- Holds one of the two tubes on which a propeller unit plugs into the side of a rope-hung robot. Crews fit and remove the unit by hand.
- Datum: the post's outer face. The post is aluminium box tube, 30 mm through, with a 23 mm hole in both walls. The frame is welded.
- The arm tube is 25 mm across. Its last 74 mm are turned to 24.8 mm, and it must stop with its end 21 mm from the datum.
- An M6 x 40 screw crosses the tube 81 mm from the datum.
- The unit's other tube enters only 58 mm, into a shallower socket; swapped tubes must not seat.
- A cover with a 44 mm opening slides over the socket. The unit's clamp starts 119 mm out.
- Load: 100 N sideways, 460 mm from the datum.
- 60 a year, used in rain and spray.

A round seat with a weld at its foot is a lathe job, in 6061-T6 to suit the frame. A 22.9 mm spigot, 29.5 mm long, passes through both walls of the post, so the post holds the socket square before any weld is laid.

The body is 93 mm long and 32 mm across. Its 25 mm bore is 72 mm deep, so the tube bottoms 21 mm from the post. The load makes 100 N x 460 mm = 46 N m at the post, or 59 MPa if the spigot carried it alone. The bore is finished after welding, because heat would pull it out of line with its partner. A 17.5 mm hole runs on through the spigot.

The mouth grows to 42 mm for the cross screw: a spot face and clearance hole on one side, M6 thread in the other. The cover still passes over it with 1 mm all round. A chamfer leads the tube in.

CAD program (CadQuery, mm):

```python
"""Deep arm socket."""

import cadquery as cq

LEAD_IN = 0.5  # chamfer at the mouths of bores and the ends of shafts
CLEAR = {3: 3.4, 4: 4.5, 5: 5.5, 6: 6.6, 8: 9, 10: 11}  # ISO 273 medium
TUBE_W = 30
POST_X = 175
ARM_D = 25
ARM_PLUGS = (58, 72)
SOCKET_D, SOCKET_L, SOCKET_HEAD, SOCKET_HOLE = 32, 93, (42, 24), 17.5
SOCKET_SPIGOT = (22.9, TUBE_W - 0.5)
SOCKET_X = POST_X + TUBE_W / 2
ARM_SCREW_X, SPOT_FACE = 271, (12, 2)


def turned(*outline):
    """Revolves an outline of (radius, z) about z."""
    return cq.Workplane("XZ").polyline(outline).close().revolve(360, (0, 0, 0), (0, 1, 0))


depth = ARM_PLUGS[1]

(head_d, head_l), (spigot_d, spigot_l) = SOCKET_HEAD, SOCKET_SPIGOT
socket = turned(
    (0, -spigot_l),
    (spigot_d / 2 - LEAD_IN, -spigot_l),
    (spigot_d / 2, LEAD_IN - spigot_l),
    (spigot_d / 2, 0),
    (SOCKET_D / 2, 0),
    (SOCKET_D / 2, SOCKET_L - head_l - 5),
    (head_d / 2, SOCKET_L - head_l),
    (head_d / 2, SOCKET_L - 2),
    (head_d / 2 - 2, SOCKET_L),
    (0, SOCKET_L),
)
socket = (
    socket.faces(">Z").workplane()
    .cboreHole(SOCKET_HOLE, ARM_D, depth)
    .faces(">Z").edges(cq.selectors.RadiusNthSelector(0))
    .chamfer(LEAD_IN)
)

screw = cq.Workplane("ZX", origin=(0, head_d / 2, ARM_SCREW_X - SOCKET_X))
socket = (
    socket.copyWorkplane(screw)
    .cboreHole(CLEAR[6], *SPOT_FACE, depth=head_d / 2)
    .copyWorkplane(screw)
    .hole(6, head_d)  # M6 in the far wall
)

result = socket
```
